The operator's end of a guided cart's body closes the gap between two side walls, 397.6 mm apart inside. Their edges rise upright from 90 to 355 mm above the floor, then lean in 43 mm by 445 mm, where the body ends under a load tray. The upright part holds five M18 sensors in a row 163 mm high, at the middle and 90 and 180 mm either side. The leaning part holds a touch panel, 122 × 76 mm with a 116 × 70 mm cut-out, and three 22 mm controls, one an emergency stop that is twisted to release and has its own backing plate. Indoors, 150 a year.

One sheet can make the wall, the slope and the top edge, with no seam across the face an operator looks at. I cut it from 1.2 mm DC01, fold it at the knee and again at the top, and weld it between the sides. The top flange is 25 mm deep, with mitred ends to meet those of the side walls.

The slope is 99.7 mm long. The touch panel is centred 49 mm above the knee, which leaves 11 mm below its frame and nearly 13 mm above. The controls sit beside it, 46 mm up and 73 mm apart, so a gloved hand reaches one at a time. Their holes are 22.3 mm. The stop's hole also has a 3.2 mm notch, so its body cannot turn when the head is twisted.

The sensors get 18.5 mm holes and are held by nuts on both faces. The lower edge is brushed to a 0.25 mm break, and the finished shell is powder coated.

The part in CadQuery (millimetres):

```python
"""Shell front."""

import math
import cadquery as cq

BODY_W = 400
SHELL_BOTTOM, KNEE_Z, SHELL_TOP, SLOPE_RUN = 90, 355, 445, 43
SLOPE = math.atan2(SLOPE_RUN, SHELL_TOP - KNEE_Z)
SKIN, SHELL_LIP = 1.2, 25  # sheet and top flange of the shell
EDGE_BREAK = 0.25  # on the cut edges of the large sheets that a hand meets, brushed on before folding
SCREEN_AT = (-113, 49)
SCREEN_CUTOUT = (116, 70)
CONTROL_UP, STOP_X, CONTROL_PITCH, CONTROL_HOLE = 46, 7, 73, 22.3
START_X, RESET_X = STOP_X + CONTROL_PITCH, STOP_X + 2 * CONTROL_PITCH
CONTROL_KEY = (3.2, 24.1)  # IEC 60947-5-1 notch for controls that are turned: width, size over the hole
SENSOR_Z = 163
SENSOR_PITCH = 90
SENSOR_HOLE = 18.5
SENSOR_YS = [k * SENSOR_PITCH for k in range(-2, 3)]
FACING = cq.Workplane(cq.Plane((0, 0, 0), (0, -1, 0), (-1, 0, 0)))
LEANING = cq.Workplane(cq.Plane((0, 0, KNEE_Z), (0, -1, 0), (-math.cos(SLOPE), 0, math.sin(SLOPE))))

half = BODY_W / 2 - SKIN
top_mitre, knee_mitre = SKIN * math.tan(math.pi / 4 - SLOPE / 2), SKIN * math.tan(SLOPE / 2)
root, tip = SLOPE_RUN + 2 * top_mitre, SLOPE_RUN + SHELL_LIP

# Wall, slope and top flange, with the outer face on X = 0
outer = [(SLOPE_RUN, SHELL_TOP), (0, KNEE_Z)]
inner = [(SLOPE_RUN + top_mitre, SHELL_TOP - SKIN), (SKIN, KNEE_Z - knee_mitre)]
part = (
    cq.Workplane("XZ")
    .polyline([
        (tip, SHELL_TOP), *outer, (0, SHELL_BOTTOM),
        (SKIN, SHELL_BOTTOM), *reversed(inner), (tip, SHELL_TOP - SKIN),
    ])
    .close()
    .extrude(half, both=True)
)

# Bent to an inner radius of the sheet's thickness
for corners, radius in ((outer, 2 * SKIN), (inner, SKIN)):
    for x, z in corners:
        part = part.edges(cq.selectors.NearestToPointSelector((x, 0, z))).fillet(radius)

# Mitred ends of the top flange
for way in (-1, 1):
    mitre = (
        cq.Workplane("XY", origin=(0, 0, SHELL_TOP))
        .polyline([
            (root, way * half),
            (root, way * (half - 2)),
            (tip, way * (half - 2 - tip + root)),
            (tip, way * half),
        ])
        .close()
        .extrude(-SKIN)
    )
    part = part.cut(mitre)

# Sensors in the wall
part = part.copyWorkplane(FACING).pushPoints([(y, SENSOR_Z) for y in SENSOR_YS]).hole(SENSOR_HOLE, SKIN)

# Controls in the slope, with a key notch for the stop
notch = CONTROL_KEY[1] - CONTROL_HOLE / 2
part = (
    part.copyWorkplane(LEANING)
    .pushPoints([(x, CONTROL_UP) for x in (STOP_X, START_X, RESET_X)])
    .hole(CONTROL_HOLE, SKIN)
    .copyWorkplane(LEANING)
    .pushPoints([(STOP_X, CONTROL_UP + notch / 2)])
    .rect(CONTROL_KEY[0], notch)
    .cutBlind(-SKIN)
)

part = part.faces("<Z").edges("|Y").chamfer(EDGE_BREAK)

# Screen
result = part.copyWorkplane(LEANING).pushPoints([SCREEN_AT]).rect(*SCREEN_CUTOUT).cutBlind(-SKIN)
```
